- Passes a finger's push on "power", and a pen tip's push on "reset", to two switches inside a ball-shaped robot. Reset mustn't be pressed by accident.
- Datum: ball centre, y rearward, z up.
- Housing: outer radius 47.95, inner 46.15 mm. Openings at z = 12: 5.2 x 3.8 mm at x = -12.7 for power, 2.2 mm round at x = 12.7 for reset.
- Switches: plungers 1.7 mm wide point rearward at x = ±12.7, z = 12, tips at y = 39.35; each needs 2.2 N.
- Between the keys, an infrared window 17 x 10.5 mm, centred at z = 14.2, must stay uncovered.
- It goes in from inside and mustn't fall out of either opening.
- 50,000 sets a year.

Two loose buttons would be fiddly to fit, so both keys hang on one web of silicone, pressed in a heated tool. The web is about 0.9 mm thick and lies against the inside of the housing. It is wider than the openings, so neither key can be pulled out, and thin enough to flex under a finger.

The straight way between the keys crosses the infrared window. The web therefore climbs over it as a 2 mm high bridge.

The power key is 5 x 3.6 mm and flush with the ball. Reset is a 2 mm pin, sunk 1 mm below the surface so that only something pointed reaches it. Both have 0.1 mm of gap all round.

Behind each key a stem narrows to a 2.4 x 1.3 mm nose, which ends 0.1 mm from the plunger. The switch is free at rest and answers almost at once.

The model, in CadQuery:

```python
"""Keypad. Two keys on a web that lies against the inside and bridges the infrared window; their noses end just short of the switches' plungers."""

from math import radians, tan
import cadquery as cq

FINE_DRAFT = 0.6
BALL_R = 95.9 / 2
WALL = 1.8
ROOM_R = BALL_R - WALL
KEY_X, KEY_Z, KEY, KEY_GAP, RESET_D, RESET_SINK = 12.7, 12, (5, 3.6), 0.1, 2, 1  # the power key is flush; the reset key is sunk, for a pen's tip
PORT_Z = 14.2
PORT_W = 17
PORT_H = 10.5
DRIVE = (36, 42)
DRIVE_Y = 18
SWITCH_Y = DRIVE[1] / 2 - 1.75
PLUNGER_TIP = 2.1
FAR = 60


def lean(height, draft):
    return abs(height) * tan(radians(draft))


def ball(r):
    """A sphere with its poles on the x axis; its surface closes along the underside."""
    return cq.Workplane("XY").sphere(r).rotate((0, 0, 0), (0, 1, 0), 90)


REAR = cq.Plane((0, 0, 0), (-1, 0, 0), (0, 1, 0))

tip, lintel = DRIVE_Y + SWITCH_Y + PLUNGER_TIP + KEY_GAP, PORT_Z + PORT_H / 2 + 0.5
rear = cq.Workplane(REAR)
grow = lean(FAR - tip, 0.1)

reset_key = cq.Workplane(
    obj=cq.Solid.makeCone(
        RESET_D / 2 + grow,
        RESET_D / 2,
        FAR - tip,
        pnt=cq.Vector(KEY_X, tip, KEY_Z),
        dir=cq.Vector(0, 1, 0),
    )
).intersect(ball(BALL_R - RESET_SINK))

key_foot = (
    cq.Sketch()
    .rect(KEY[0] + 2 * grow, KEY[1] + 2 * grow)
    .vertices()
    .fillet(1.2 + grow)
)
power_key = (
    rear.workplane(offset=tip)
    .center(KEY_X, KEY_Z)
    .placeSketch(key_foot)
    .extrude(FAR - tip, taper=0.1)
    .intersect(ball(BALL_R))
)

keypad = reset_key.union(power_key).cut(ball(ROOM_R - 0.5))

web = (
    rear.center(0, KEY_Z)
    .rect(2 * KEY_X + KEY[0] + 2, KEY[1] + 2)
    .extrude(FAR)
    .edges("|Y")
    .fillet(2.2)
    .union(
        rear.center(0, KEY_Z)
        .rect(PORT_W + 5, lintel + 2 - KEY_Z, centered=(True, False))
        .extrude(FAR)
    )
    .cut(
        rear.center(0, lintel - FAR)
        .rect(PORT_W + 1, FAR, centered=(True, False))
        .extrude(FAR)
    )
    .intersect(ball(ROOM_R - 0.02))
    .cut(ball(ROOM_R - 0.9))
)
keypad = keypad.union(web)

nose_grow = lean(1, FINE_DRAFT)
for x in (-KEY_X, KEY_X):
    rod = (
        cq.Workplane(REAR)
        .workplane(offset=tip + 1)
        .center(x, KEY_Z)
        .circle((KEY[1] - 0.4) / 2)
        .extrude(FAR - tip - 1)
        .intersect(ball(ROOM_R - 0.3))
    )
    nose = (
        cq.Workplane("XZ", origin=(-x, tip + 1, KEY_Z))
        .rect(2.4 + 2 * nose_grow, 1.3 + 2 * nose_grow)
        .extrude(1, taper=FINE_DRAFT)
    )
    keypad = keypad.union(rod).union(nose)

result = keypad
```
